Please design the hinge bracket for the fixed ends of a scissor lift's arms. Two stand on the lower plate and two hang under the upper one, so the yearly need is 1,600.

The pin's axis is the datum. The flat plate lies 25 mm from it. The arm is 10 mm thick, with a rounded end of 20 mm radius about the pin, and carries its own 16 mm bush. It swings from about 13° to 27° off the plate. The pin is 16 mm, held by clips outside the bracket, and must stay square to the arm so that the two sides of the lift don't bind.

With the load to one side, a lower bracket may be pulled along the plate with up to 13 kN at pin height; the load adds up to 1.7 kN towards the plate. It works indoors behind a cloth cover.

The pull acts 25 mm off the plate, so the bracket must resist tipping as well as shear. I mill it from C45 as one fork: 40 mm long, 38 mm wide, rounded about the pin. Both cheeks are reamed in line in one pass, which keeps the pin square.

The slot is 11.2 mm wide, leaving 0.6 mm on each side of the arm. Its floor is 4 mm thick, so the arm's end clears it by 1 mm. Each cheek is 13.4 mm thick. That leaves room for M6 threads entering from the plate side, and the pin bears with only 13,000 / (2 × 13.4 × 16) = 30 MPa.

Four threads, 26 by 24 mm apart and 13 mm deep, hold it. Tipping about its end edge loads each far screw with about 4.7 kN, which an M6 bears. The finish is blackened.

The model, in FreeCAD:

```python
"""Clevis, drawn on its side: the pin's axis is z, and the face on the plate lies at y = -25."""

import FreeCAD as App
import Part
from FreeCAD import Vector

DOWN = Vector(0, 0, -1)
FORE = Vector(0, 1, 0)
SIDES = (1, -1)  # right, left
PITCH = {3: 0.5, 4: 0.7, 5: 0.8, 6: 1, 8: 1.25, 12: 1.75}
TAP_DRILL = {3: 2.5, 4: 3.3, 5: 4.2, 6: 5, 8: 6.8, 12: 10.2}
LEAD_IN = 0.5


def grid(dx, dy, x=0, y=0):
    return [(x + i * dx / 2, y + j * dy / 2) for i in SIDES for j in SIDES]


PIN_HOLE = 16
ARM_T = 10
PIN_H = 25
CLEVIS_W, CLEVIS_L, CLEVIS_SLOT, CLEVIS_FLOOR, CLEVIS_SCREWS = 38, 40, ARM_T + 1.2, 4, grid(26, 24)


def tap(d, spot, depth, along):
    core = TAP_DRILL[d]
    drill_depth = depth + 3 * PITCH[d]
    return [
        Part.makeCylinder(d / 2, depth, spot, along),
        Part.makeCylinder(core / 2, drill_depth, spot, along),
        Part.makeCone(core / 2, 0, 0.3 * core, spot + along * drill_depth, along),
    ]


def ream(d, spot, depth, along):
    mouth = d + 2 * LEAD_IN
    return [
        Part.makeCylinder(d / 2, depth, spot, along),
        Part.makeCone(mouth / 2, 1, mouth / 2 - 1, spot, along),
    ]


def clevis_outline():
    r, z = CLEVIS_L / 2, -CLEVIS_W / 2
    right, left = Vector(r, 0, z), Vector(-r, 0, z)
    arc = Part.Arc(right, Vector(0, r, z), left).toShape()
    sides = Part.makePolygon([left, Vector(-r, -PIN_H, z), Vector(r, -PIN_H, z), right])
    return Part.Face(Part.Wire([arc] + sides.Edges))


clevis = clevis_outline().extrude(Vector(0, 0, CLEVIS_W))
clevis = clevis.cut(
    Part.makeBox(
        CLEVIS_L,
        2 * PIN_H,
        CLEVIS_SLOT,
        Vector(-CLEVIS_L / 2, CLEVIS_FLOOR - PIN_H, -CLEVIS_SLOT / 2),
    )
)

CLEVIS_HOLES = ream(PIN_HOLE, Vector(0, 0, CLEVIS_W / 2), CLEVIS_W, DOWN)
for u, w in CLEVIS_SCREWS:
    CLEVIS_HOLES += tap(6, Vector(u, -PIN_H, w), 13, FORE)
for hole in CLEVIS_HOLES:
    clevis = clevis.cut(hole)

result = clevis.removeSplitter()
Part.show(result)
```
